Two motor leads, 5 and 4.5 mm thick, leave a slider through a notch in a 2 mm end plate, and this part must seal the notch and hold the leads against a pull. The notch is 21 mm wide with 4 mm upper corners; measured from the cover's floor, on which the part rests, its top is at 10 mm and both leads at 5 mm, 6 mm either side of the middle. Plugs of 10 and 14 mm square are already on the leads. Inside the cover, the motor's back is 6.5 mm from the plate. Oil mist and chips are about, and 3,000 are needed a year.

Oil mist rules out natural rubber, so the grommet is moulded in nitrile.

A 2 mm groove takes the plate's edge, between two flanges 2 mm thick that overlap the notch by 1.5 mm. The groove's core is 0.4 mm oversize at the notch's sides and top, and the inner flange 0.4 mm at the floor, so both are squeezed tight when the plate goes on.

The plugs can't pass the holes, so a 0.3 mm slit runs from each hole down to the floor, and the leads go in sideways. The notch's sides then press the slits shut.

The holes are 4.5 and 4 mm, which grips each lead by 0.25 mm all round. That alone won't hold a pull, so each hole continues inward in a sleeve, 7.4 mm across and 3.5 long, with room for a 2.5 mm cable tie. Flange and sleeve together reach 5.5 mm in, 1 mm short of the motor.

The model, in build123d:

```python
"""Grommet. Drawn free. The motor cover's floor is y = 0, and the end cover lies between z = 0 and END_T."""

from build123d import *

AXIS_Z = 26
COVER_H = 50
COVER_WALL = 2.5
END_T = 2
POWER_D, SIGNAL_D, LEAD_Y, LEAD_Z = 5, 4.5, (23, 35), 8.5
NOTCH_W, NOTCH_Z, NOTCH_R, GROMMET_LIP, GROMMET_T = 21, 13.5, 4, 1.5, 2
GROMMET_GRIP, LEAD_GRIP, GROMMET_SLIT = 0.4, 0.25, 0.3  # squeeze a side in the notch and on the leads
SLEEVE_D = 7.4
SLEEVE_L = 3.5
NOTCH_Y = sum(LEAD_Y) / 2
COVER_FLOOR = AXIS_Z - COVER_H / 2 + COVER_WALL
DOWN = (Align.CENTER, Align.CENTER, Align.MAX)
CUT = Mode.SUBTRACT


def outline(corners, plane=Plane.XY):
    """A sketch through corners (u, v) or (u, v, radius)."""
    turning = sum(a[0] * b[1] - a[1] * b[0] for a, b in zip(corners, corners[1:] + corners[:1]))
    with BuildSketch(plane) as sketch:
        with BuildLine():
            Polyline(*[c[:2] for c in corners[::1 if turning > 0 else -1]], close=True)
        make_face()
        for u, v, radius in (c for c in corners if len(c) == 3):
            fillet(sketch.vertices().sort_by_distance((u, v, 0))[0], radius)
    return sketch.sketch


def symmetric(half):
    return half + [(-c[0], *c[1:]) for c in reversed(half)]


with BuildPart() as grommet:
    for z, thick, lip in ((-GROMMET_T, GROMMET_T, GROMMET_LIP), (0, END_T, GROMMET_GRIP), (END_T, GROMMET_T, GROMMET_LIP)):
        half = [(NOTCH_W / 2 + lip, -GROMMET_GRIP), (NOTCH_W / 2 + lip, NOTCH_Z - COVER_FLOOR + lip, NOTCH_R + lip)]
        extrude(outline(symmetric(half), Plane.XY.offset(z)), thick)
    # Each lead goes in sideways through a slit, with its plug on
    for y, d in zip(LEAD_Y, (POWER_D, SIGNAL_D)):
        with Locations((y - NOTCH_Y, LEAD_Z - COVER_FLOOR, -GROMMET_T)):
            Cylinder(SLEEVE_D / 2, SLEEVE_L, align=DOWN)
            Hole(d / 2 - LEAD_GRIP)
            Box(GROMMET_SLIT, LEAD_Z, NOTCH_W, align=(Align.CENTER, Align.MAX, Align.CENTER), mode=CUT)

result = grommet.part
```
